A spraying quadcopter holds each of its four arms between two frame plates. This part is the lower half of the clamp at the arm's inner end. 1,600 are needed a year.

Datum: x runs outward along the arm from the inner end of the clamp, and z up from the tube's axis.

- The arm is a 30 mm round tube, starting at x = 1.
- The lower plate's top face is at z = -17.5. The upper half of the clamp fills the space above the axis.
- Both plates have 3.4 mm holes at x = 6 and 28, y = ±18.5. M3 screws come through them from below and from above.
- A 3 mm dowel at x = 17, under the tube, enters a hole in it and stops it turning.
- The rotor lifts with up to 102 N, 423 mm beyond the clamp's middle.
- Farm chemicals and hosing down.

The lift makes 102 x 423 = 43 N m at the clamp. Across screw rows 22 mm apart, that is about 2 kN a row, or 1 kN per M3 screw, so the threads need depth.

The section is the same all along, so I extrude it in 6063-T6, saw it to 34 mm, drill, tap and anodise it. It is 44 mm wide, with a half-round seat of 15 mm radius and 2.5 mm of metal under the tube. The block stops 0.25 mm short of the tube's axis; with the same on the upper half, a 0.5 mm gap lets the screws squeeze the tube.

The four M3 holes are tapped right through the 17.25 mm height, so screws from both plates share one thread. They leave 2 mm of metal on each side just below the parting. The dowel hole is 2.98 mm, a press fit.

The model, in CadQuery:

```python
"""Lower saddle. Tapped M3; fitted turned over."""

import cadquery as cq

TUBE_D = 30
SADDLE_LONG = 34
SADDLE_WIDE = 44
SADDLE_HIGH = 17.5
SADDLE_GAP = 0.5
SADDLE_BOLTS = [(x, y) for x in (6, 28) for y in (-18.5, 18.5)]
CLOCK_PIN_D = 3
CLOCK_PIN_AT = 17
DOWEL_PRESS = 0.02


def saddle(hole):
    tube = cq.Workplane("YZ").circle(TUBE_D / 2).extrude(SADDLE_LONG)
    bolts = cq.Workplane("XY").pushPoints(SADDLE_BOLTS).circle(hole / 2).extrude(SADDLE_HIGH)
    return (
        cq.Workplane("YZ")
        .moveTo(0, (SADDLE_HIGH + SADDLE_GAP / 2) / 2)
        .rect(SADDLE_WIDE, SADDLE_HIGH - SADDLE_GAP / 2)
        .extrude(SADDLE_LONG)
        .cut(tube)
        .edges("|X")
        .fillet(0.6)
        .cut(bolts)
    )


clock_pin = (
    cq.Workplane("XY")
    .moveTo(CLOCK_PIN_AT, 0)
    .circle((CLOCK_PIN_D - DOWEL_PRESS) / 2)
    .extrude(SADDLE_HIGH)
)

result = saddle(3).cut(clock_pin)
```
